This part closes the free end of a drone's propeller guard, joining its upper and lower hoops. Measure from the propeller axis, with z = 0 midway between the hoops. Two upright flat-oval tubes, 22 x 12 mm with 0.5 mm walls, end at (268, 194, ±124) and run level towards (-0.37, 0.93). Two round stays, 12.7 mm outside and 11.7 inside, end at (257, 195, ±106) and point along (0.40, 0.56, ±0.72), at the hoops. From there the guard must reach round to about (45, 475) and close. The blades sweep a radius of 254 mm. A brush against a wall puts up to about 100 N into each hoop. A wall ahead or astern of the aircraft stands square to (0.71, 0.71) here. It flies outdoors in rain, and 80 are needed a year.

Four tubes arrive at compound angles and two long arms must meet ahead of them. At 80 a year I print that as one piece in PA12 rather than pay for a mould.

Each rail slides over a 14 mm spigot, with a 0.15 mm glue line all round. The spigot's wall is 1.8 mm. Each stay stops on a collar and is bonded over an 18 mm spigot of 11.4 mm diameter.

The wall is about 2.4 mm round these joints, where the stays' load comes in. Beyond them the arms only have to reach, so they drop to 0.85 mm and taper from 22 x 12 mm to about 13 x 8. A flat wall meets their ends about 27 mm before it meets the corner at (256, 225), but some 3 N bends each arm back that far, and the corner takes the rest. A post or an edge that strikes an arm's end is too much for it: 100 N at 317 mm is 32 N m, or about 190 MPa in the thin wall, and PA12 breaks near 48. Each arm holds only about 25 N there. If the guard must take such a blow, the arms need a stay of their own near the bar before this is made; the model still lacks it. An upright bar of 10 x 7 mm ties their ends together. A 4 mm hole near the end of each arm lets the loose powder out. I then close both holes with thickened epoxy: the lower arm slopes down from its hole to the open spigot, and rain would gather in the lower rail.

The model, in CadQuery:

```python
"""Guard nose."""

import cadquery as cq

BOND = 0.15  # glue line
POWDER_HOLE = 4
RAIL_Z, RAIL_H, RAIL_T, TUBE_WALL = 124, 22, 12, 0.5
HOOP = [(309, 92, RAIL_Z), (256, 225, RAIL_Z)]  # the last two corners of the upper rail, towards the nose
FRONT_START, FRONT_L = 4, 106  # front rail: start past its corner, length
SPIGOT_L = 14
SPIGOT_WALL = 1.8
SPIGOT_LEAD = 0.6
NOSE_KNEE, NOSE_END, NOSE_BAR, NOSE_T, NOSE_WALL = (52, 467, 50, 13), (45, 475), 11, 8, 0.85
STAY_D = 12.7
STAY_WALL = 0.5
STAY_KNEE = (214, 135, 29)
STAY_MEETS, STAY_COLLAR = 0.85, 18  # share of the way along the front run, and the length of the cone on which the tube stops
LAID_NOSE = 50

SPIGOT_INSET = TUBE_WALL + BOND
BORE_INSET = SPIGOT_INSET + SPIGOT_WALL
UP = cq.Vector(0, 0, 1)


def course(start, way):
    """A plane square to a run, with its x level."""
    return cq.Plane(start, UP.cross(way), way)


def oval(plane, height, wall=0, thickness=RAIL_T):
    """The upright flat-oval section of the guard's rails; with a wall, that much further in."""
    return cq.Workplane(plane).slot2D(height - 2 * wall, thickness - 2 * wall, 90).val()


def rail(nodes, wall=0):
    """A flat-oval bar through corners (x, y, z, height, thickness), mitred upright at each; with a wall, its hollow."""
    ways = [cq.Vector(b[0] - a[0], b[1] - a[1], 0).normalized() for a, b in zip(nodes, nodes[1:])]
    sections = []
    for node, before, after in zip(nodes, ways[:1] + ways, ways + ways[-1:]):
        mitre = (before + after).normalized()
        sections.append(oval(course(node[:3], mitre), node[3], wall, node[4] / mitre.dot(after)))
    return cq.Workplane(obj=cq.Solid.makeLoft(sections, True))


def between(a, b, share):
    return tuple(p + (q - p) * share for p, q in zip(a, b))


def spigot(start, way, height):
    """Enters a tube that ends at the start and lies that way from it."""
    steps = ((0, 0), (SPIGOT_L - SPIGOT_LEAD, 0), (SPIGOT_L, SPIGOT_LEAD / 2))
    sections = [oval(course(start + way * along, way), height, SPIGOT_INSET + lead) for along, lead in steps]
    return cq.Workplane(obj=cq.Solid.makeLoft(sections, True))


front_way = (cq.Vector(*HOOP[1]) - cq.Vector(*HOOP[0])).normalized()
start = cq.Vector(*HOOP[0]) + front_way * (FRONT_START + FRONT_L)
run = [(*start.toTuple(), RAIL_H, RAIL_T), (*HOOP[1], RAIL_H, RAIL_T), (*NOSE_KNEE, NOSE_T)]

bar_way = cq.Vector(NOSE_END[0] - NOSE_KNEE[0], NOSE_END[1] - NOSE_KNEE[1], 0).normalized()
bar_middle = cq.Vector(*NOSE_END, 0)
bar_top = NOSE_KNEE[2] - 8
bar_edge = bar_middle + bar_way * (NOSE_BAR / 2)

nose = rail(run + [(bar_edge.x, bar_edge.y, bar_top, 10, NOSE_T)]).union(spigot(start, front_way * -1, RAIL_H))

# the cone and the spigot for the stay
stay_top = cq.Vector(*between(HOOP[0], HOOP[1], STAY_MEETS)[:2], RAIL_Z - 5)
stay = course(stay_top, (cq.Vector(*STAY_KNEE) - stay_top).normalized())
bore = STAY_D - 2 * STAY_WALL - 2 * BOND
tip, lead = STAY_COLLAR + SPIGOT_L + 4, SPIGOT_LEAD
collar = (
    cq.Workplane(cq.Plane(stay.origin, stay.xDir, stay.yDir * -1))
    .polyline([
        (0, 0),
        (RAIL_T / 2 - 0.5, 0),
        (STAY_D / 2, STAY_COLLAR - 8),
        (STAY_D / 2, STAY_COLLAR),
        (bore / 2, STAY_COLLAR),
        (bore / 2, tip - lead),
        (bore / 2 - lead, tip),
        (bore / 2 - 2, tip),
        (bore / 2 - 2, STAY_COLLAR + 4),
        (0, STAY_COLLAR + 4),
    ])
    .close()
    .revolve(360, (0, 0, 0), (0, 1, 0))
)
nose = nose.union(collar)

# thick-walled round the stay and the corner, thin from there on
spigot_end = start - front_way * SPIGOT_L
nose = nose.cut(rail([(*spigot_end.toTuple(), RAIL_H, RAIL_T), run[1], between(*run[1:], 0.04)], BORE_INSET))
low, high = HOOP[1][1] + 7, NOSE_KNEE[1] - 4
thin = cq.Workplane("XY", origin=(0, low, 0)).box(1200, high - low, 1200, centered=(True, False, True))
nose = nose.cut(rail(run, NOSE_WALL).intersect(thin))

# lets the powder out, and is then closed with epoxy
powder_hole = (
    cq.Workplane(cq.Plane(between(*run[1:], 0.96)[:3], UP, UP.cross(bar_way)))
    .circle(POWDER_HOLE / 2)
    .extrude(RAIL_T)
)
nose = nose.cut(powder_hole).mirror("XY", union=True)

bar = (
    cq.Workplane(cq.Plane(bar_middle, bar_way, UP))
    .box(NOSE_BAR - 1, NOSE_T - 0.8, 2 * (bar_top + 2))
    .edges("|Z")
    .chamfer(2)
)

# the piece as it lies in the printer
result = nose.union(bar).rotate((0, 0, 0), (0, 0, 1), LAID_NOSE)
```
